Needed: the first and fastest wheel of a servo's gear train, fixed on a small steel pinion that runs on a pin. Datum: the pinion's lower end.

- The pinion has 8 teeth of module 0.3, shift +0.4. Over its lowest 1.0 mm the teeth are turned down to 2.7 mm across; above that is a 3.2 mm shoulder.
- Driven by an 8-tooth brass pinion of the same module and shift, 5.1 mm away, which covers heights -0.2 to 1.4 mm. Reduction 3.25:1.
- Tooth load 2.25 N at stall; about 6,800 rpm; greased. Low noise and low inertia are wanted.
- A fixed deck lies 0.2 mm below the datum, and another wheel turns at 1.2 mm. A pad on the deck, 2.4 mm across, rises to the datum and carries the pinion.
- A fixed bush stands 4.15 mm from the axis.
- Moulded centre distances scatter by about 0.05 mm.
- 60,000 a year.

At stall one tooth may take all 2.25 N at its tip. The line of force crosses the tooth's middle 0.59 mm above the root, which is 0.41 mm thick, so on a 1 mm face the root sees about 6 x 2.25 x 0.59 / (1 x 0.41²) = 47 MPa. Acetal yields at about 65 MPa at room temperature, so it stands a stall, with less to spare when warm, and it is light and quiet at this speed.

Acetal could crack at sharp tooth roots under repeated stalls. So the roots have a radius of 0.1 mm, a quarter of the tooth's thickness there; the driver's tips clear it.

It is injection moulded straight over the pinion's shortened teeth. The plastic fills the gaps between them, so the wheel is keyed with no press fit to creep loose. The shoulder above and the pad below, which reaches under the plastic in the gaps, keep it from sliding off.

The wheel has 26 teeth with a shift of -0.4, to suit the driver at 5.1 mm. Its tips measure 8.1 mm and pass the bush at 0.1 mm. The teeth are thinned by 0.03 mm to take up scatter in the centres.

Only 0.2 mm separates the wheel from the deck, and a gate leaves a stub. So the gate lies in a pocket 1.3 mm wide and 0.4 mm deep in the lower face, 2.5 mm from the axis, between the pinion and the tooth roots.

CAD program (CadQuery, mm):

```python
"""Resin wheel. Moulded over a short pinion. The gate lies in a pocket, so that its vestige clears the deck."""

import math
import cadquery as cq

DRAFT = 0.5  # degrees, on the side of the gate pocket
MODULE = 0.3
PRESSURE, SHIFT = 20, 0.4  # pinions are shifted out and wheels in
BACKLASH = 0.008
RESIN_BACKLASH = 0.03
PINION_Z = 8
WHEEL_Z = 26
WHEEL_D = 8.1
STUB_D = 2.7
WHEEL_WIDE = 1
ROOT_FILLET = 0.1  # acetal could crack at sharp tooth roots
GATE_X, GATE_POCKET_D, GATE_POCKET_DEEP = 2.5, 1.3, 0.4  # in the resin wheel's lower face


def polar(radius, angle):
    return radius * math.cos(angle), radius * math.sin(angle)


def gear_sketch(teeth, shift, tip_d, thin=BACKLASH):
    """Involute teeth, the first on +x."""
    pressure, pitch_r = math.radians(PRESSURE), MODULE * teeth / 2
    base_r, tip_r = pitch_r * math.cos(pressure), tip_d / 2
    root_r = pitch_r - MODULE * (1.25 - shift)
    thickness = MODULE * (math.pi / 2 + 2 * shift * math.tan(pressure)) - thin

    def half(radius):
        roll = math.acos(base_r / radius)
        return thickness / (2 * pitch_r) + math.tan(pressure) - pressure - math.tan(roll) + roll

    step = 2 * math.pi / teeth
    radii = [base_r + (tip_r - base_r) * (k / 4) ** 1.5 for k in range(5)]
    sketch = cq.Workplane("XY").moveTo(*polar(root_r, -half(base_r)))
    for k in range(teeth):
        turn = k * step
        rise = [polar(r, turn - half(r)) for r in radii]
        fall = [polar(r, turn + half(r)) for r in reversed(radii)]
        sketch = (
            sketch.lineTo(*rise[0])
            .threePointArc(rise[1], rise[2])
            .threePointArc(rise[3], rise[4])
            .threePointArc(polar(tip_r, turn), fall[0])
            .threePointArc(fall[1], fall[2])
            .threePointArc(fall[3], fall[4])
            .lineTo(*polar(root_r, turn + half(base_r)))
            .threePointArc(polar(root_r, turn + step / 2), polar(root_r, turn + step - half(base_r)))
        )
    return sketch.close()


def gate_pocket():
    return (
        cq.Workplane("XY", origin=(GATE_X, 0, 0))
        .circle(GATE_POCKET_D / 2)
        .extrude(GATE_POCKET_DEEP, taper=DRAFT)
    )


wheel = gear_sketch(WHEEL_Z, -SHIFT, WHEEL_D, thin=RESIN_BACKLASH).extrude(WHEEL_WIDE)
# The upright edges nearest the axis are the root corners, two to a tooth
wheel = wheel.edges("|Z").sort(lambda e: e.Center().Length)[:2 * WHEEL_Z].fillet(ROOT_FILLET)

result = (
    wheel
    .cut(gear_sketch(PINION_Z, SHIFT, STUB_D).extrude(WHEEL_WIDE))
    .cut(gate_pocket())
)
```
